The screen of an indoor robot stands on a hollow column that also hides the cables and a depth camera. This part closes the column's front. The rear part is a steel channel, 160 x 56 mm with 1.5 mm walls and 157 mm between its flanges. Measured up from the column's foot, the flanges run straight to 583 mm, then step 37 mm forward at 45 degrees and go on to 633 mm, where the screen's housing begins. The camera, 116 x 20 mm, looks forward and down at 45 degrees through a dark cover of 125.2 x 37.2 mm, set flush. People may pull with 200 N at 633 mm. The yearly number is 500.

With this face welded in, the open channel becomes a box, and that carries the pull. At the foot the moment is 200 N x 633 mm = 127 N m. The closed section of 160 x 56 x 1.5 mm has a modulus of about 14,000 mm³, so the sheet sees only 9 MPa. The channel's own gauge is therefore enough: 1.5 mm DC01, which folds and welds cleanly.

The blank is a plain strip, laser cut 157 mm wide to lie between the flanges, where the seams can be ground flush. Two bends of 45 degrees form the chin, and a lip of 13 mm above it runs up to the screen's housing.

The sloping chin faces just where the camera must look, so the camera sits square behind it. Its opening is 126 x 38 mm with 2 mm corners, a gap of 0.4 mm round the cover. The slope is 52 mm long, which leaves 7 mm of sheet above and below the opening, about 6 mm of it flat.

The part in build123d (millimetres):

```python
"""Column front. Heights are from the ground under the robot's wheels, z = 0: the column's foot is at z = 397 (DECK_Z). The robot's front is toward -y."""

from build123d import *

DECK_Z = 397
COLUMN_W, COLUMN_D, COLUMN_Y = 160, 56, -288
COLUMN_T = 1.5
COLUMN_FRONT = COLUMN_Y - COLUMN_D / 2
COLUMN_IN = COLUMN_W / 2 - COLUMN_T
CHIN_Z = 980
CHIN_OUT = 37
CHIN_TOP = 1030
WINDOW_L = 126
WINDOW_H = 38
CHIN = Location((0, COLUMN_FRONT - CHIN_OUT / 2, CHIN_Z + CHIN_OUT / 2), (135, 0, 0))  # z is the camera's line of sight
ADD, CUT = Mode.ADD, Mode.SUBTRACT
ORIGIN = [(0, 0)]


def prism(sketch, low, high, plane=Plane.XY, mode=ADD):
    """The sketch laid on a plane and extruded between two heights."""
    extrude(plane.offset(low) * sketch, high - low, dir=plane.z_dir, mode=mode)


def pads(size, r, low, high, at=ORIGIN, plane=Plane.XY, mode=ADD):
    """Rectangles with corner radius r; with half the width as r they are slots."""
    with BuildSketch() as sketch:
        with Locations(*at):
            if r == size[1] / 2:
                SlotOverall(*size)
            elif r:
                RectangleRounded(*size, r)
            else:
                Rectangle(*size)
    prism(sketch.sketch, low, high, plane, mode)


def polygon(points, radii=None):
    """A closed outline; radii gives a radius for some of its corners, by their index."""
    with BuildSketch() as sketch:
        Polygon(*points, align=None)
        for k, r in (radii or {}).items():
            fillet(sketch.vertices().sort_by_distance((*points[k], 0))[0], r)
    return sketch.sketch


def folded(points, t):
    """Section of a sheet that lies to the left of a line, bent at one thickness of inside radius."""
    line = [Vector(*p) for p in points]
    ways = [(b - a).normalized() for a, b in zip(line, line[1:])]
    lefts = [Vector(-w.Y, w.X) for w in (ways[0], *ways, ways[-1])]
    other = [p + (a + b) * (t / (1 + a.dot(b))) for p, a, b in zip(line, lefts, lefts[1:])]
    radii = {}
    for k in range(1, len(line) - 1):
        turns_left = ways[k - 1].cross(ways[k]).Z > 0
        radii[k], radii[2 * len(line) - 1 - k] = (2 * t, t) if turns_left else (t, 2 * t)
    return polygon([(p.X, p.Y) for p in line + other[::-1]], radii)


CHIN_LINE = [(COLUMN_FRONT - CHIN_OUT, CHIN_TOP), (COLUMN_FRONT - CHIN_OUT, CHIN_Z + CHIN_OUT), (COLUMN_FRONT, CHIN_Z), (COLUMN_FRONT, DECK_Z)]

with BuildPart() as front:
    prism(folded(CHIN_LINE, COLUMN_T), -COLUMN_IN, COLUMN_IN, Plane.YZ)
    pads((WINDOW_L, WINDOW_H), 2, -3, 1, plane=Plane(CHIN), mode=CUT)

result = front.part
```
